- Takes the side load at a robot leg's hip or knee, where needle bearings carry only the radial load.
- Turns on a hardened 22 mm axle.
- Inner neighbour: the end face of the bearing's outer ring, 24 to 30 mm across.
- Outer neighbour: the flat end of a 32 mm aluminium collar, 3.05 mm from that face.
- A retaining ring with a 28 mm bore, screwed to the bearing's housing, surrounds it.
- One washer sits on each side of the joint. Together they should leave 0.1 to 0.3 mm of side play.
- Load 150 N; swings of up to 150°, in grease, indoors.
- 160 a year.

A 150 N side load on a slowly swinging joint suits a plain plastic washer. Acetal slides well on both steel and anodised aluminium, and it turns cleanly to thickness.

The thickness is the size that matters. At 2.95 mm in a 3.05 mm gap, each side has 0.10 mm of play and the joint 0.20 mm, in the middle of what is allowed.

The bore is 22.1 mm, free on the axle. The outside is 27.6 mm, which leaves 0.2 mm all round inside the retaining ring. With its 0.4 mm chamfers the washer touches the bearing's ring between 24 and 26.8 mm. That is 112 mm², so the pressure is about 1.3 MPa, low for acetal.

The model, in CadQuery:

```python
"""Thrust washer."""

import cadquery as cq

LEAD = 0.4  # lead-in chamfer of bores and shaft ends
RACE_D = 22
THRUST_D = 27.6
THRUST_T = 2.95

result = (
    cq.Workplane("XY")
    .circle(THRUST_D / 2)
    .circle((RACE_D + 0.1) / 2)
    .extrude(THRUST_T)
    .faces("|Z")
    .edges()
    .chamfer(LEAD)
)
```
